Hinge pin for the middle joint of a prosthetic finger. Volunteers replace it in the field.

- Segment behind: a tongue 6.8 mm wide with a Ø5.8 hole turns on the pin through 90°.
- Fingertip: a fork with a 7.3 mm slot, 16.2 mm wide outside, also bored Ø5.8. The pin should stay still in the fork.
- Nothing may stand out beyond the fork's sides.
- Ahead of the fork the fingertip is a round body, Ø15.8, which may be cut to suit the pin, but clear of the finger's cord. On the palm side the cord has a Ø2 hole along the middle, 5.8 mm below the pin's axis, and from 13 to 22 mm ahead a pocket 4.6 mm wide, which reaches up to 1 mm below the axis. From 10 mm ahead of the pin's axis a stretched rubber sleeve covers it.
- Load across the pin: about 200 N, when 25 N pushes the fingertip backward against its stop.
- Sweat and rain; no special tools.
- 1,750 a year.

The pin has to carry 200 N, stay put, and come out again. I keep these jobs apart: a solid shank bears the load, and a separate leg only latches.

The shank is Ø5.5 with two flats 5 mm apart, so it prints solid in PLA, lying down with the layers along its length. Each cheek takes 100 N about 3.5 mm from the tongue's share of the load: 350 N mm / 16 mm³ = 22 MPa in bending.

The 2 mm head stretches forward as a wedge, which also keeps the pin from turning in the fork. At its end, 13.2 mm ahead of the axis, a leg runs back beside the shank, through the fingertip and under the sleeve. It is 1.7 mm thick and about 10.6 mm long to its barb. Catching by 0.55 mm strains it by 1.5 × 1.7 × 0.55 / 10.6² = 1.2 %. The barb faces the shank, so a pull sets it deeper. With the sleeve peeled back, a blade frees it.

The part in build123d (millimetres):

```python
"""Joint pin."""

from build123d import *

SLIP = 0.15
PIN_D = 5.5
PIN_FLATS = 5
LATCH_PIN_REACH, LATCH_PIN_HEAD, LEG_T, LEG_H, LEG_BARB = 13.2, 2, 1.7, 2.2, 0.7  # reach and thickness of the head; thickness, height and barb of the leg that latches
JOINT_PIN = (5.5, -6.8, -5, 1)
BARB_L = 1.5


def latch_head(side, grown=0):
    """The head of a latch pin, seen along the pin: it keys the pin and carries the leg."""
    top = PIN_FLATS / 2 + grown
    with BuildSketch() as sketch:
        corners = [(0, top), (0, -top), (PIN_D / 2 + 1, -top), (LATCH_PIN_REACH + grown, top - LEG_H - 2 * grown), (LATCH_PIN_REACH + grown, top)]
        Polygon(*[(side * x, z) for x, z in corners[::side]], align=None)
    return sketch.sketch


def latch_pin(head, end, catch, side):
    """Along y, solid through both cheeks and flat on two sides so that it prints lying. The leg bears none of the joint's load; its barb faces the pin, so that a pull sets it deeper."""
    with BuildPart() as part:
        with BuildSketch(Plane.XZ.offset(-end)):
            Circle(PIN_D / 2)
        extrude(amount=end - head - LATCH_PIN_HEAD)
        chamfer(part.faces().sort_by(Axis.Y)[0].edges(), 0.5)
        Box(2 * PIN_D, 4 * (head - end), PIN_FLATS, mode=Mode.INTERSECT)
        extrude(Plane.XZ.offset(-head) * latch_head(side), LATCH_PIN_HEAD, dir=(0, 1, 0))
        with BuildSketch(Plane((side * LATCH_PIN_REACH, catch - SLIP, PIN_FLATS / 2))):
            root = head - catch + SLIP
            corners = [(0, root), (-LEG_T, root), (-LEG_T, 0), (-LEG_T - LEG_BARB, 0), (-LEG_T - LEG_BARB, -0.3), (0.1 - LEG_T, -BARB_L), (0, -BARB_L)]
            Polygon(*[(side * x, y) for x, y in corners[::side]], align=None)
        extrude(amount=-LEG_H)
    return part.part


result = latch_pin(*JOINT_PIN)
```
